Two plain bearings, one at each end of a worm, guide the 14.92 mm input shaft of a hand-operated valve gearbox, so 6,000 a year are needed for 3,000 gearboxes. Each sits in a 19 mm bore in an iron case, in a space of at least 14 mm between a thrust bearing and a cap or seal; the worm and the pull on the handwheel load it with up to about 3 kN, at a turn a second and for a few turns at a time. Grease is put in once and has to last.

Slow turns, rare use and no fresh grease suit sintered bronze, whose pores hold oil. Pressing and sizing also give the finished shape without cutting, which fits 6,000 a year.

The sleeve is 12 mm long, so it stays clear of its neighbours at both ends. Over 15 × 12 mm, 3 kN is about 17 MPa, which is acceptable at this speed.

It is held by its press fit alone: the outside is 19.07 mm for the 19 mm bore. Pressing it in closes the inside, so that is made 15.05 mm. Even if it closes by the full 0.07 mm, the shaft keeps 0.06 mm of clearance. Chamfers of 0.5 mm on all edges start the sleeve in its bore and lead the shaft in. Both ends are alike, so it can't be fitted the wrong way round.

CAD program (CadQuery, mm):

```python
"""Input sleeve."""

import cadquery as cq

PLAY = 0.05
BREAK = 0.5
GRIP = 0.07
WORM_BORE = 19
SLEEVE_L = 12
INPUT_D = 15


def ring(outer, inner, height):
    return cq.Workplane("XY").circle(outer / 2).circle(inner / 2).extrude(height)


sleeve = (
    ring(WORM_BORE + GRIP, INPUT_D + PLAY, SLEEVE_L)  # the bore closes to size as it is pressed in
    .edges("%CIRCLE")
    .chamfer(BREAK)
)

result = sleeve
```
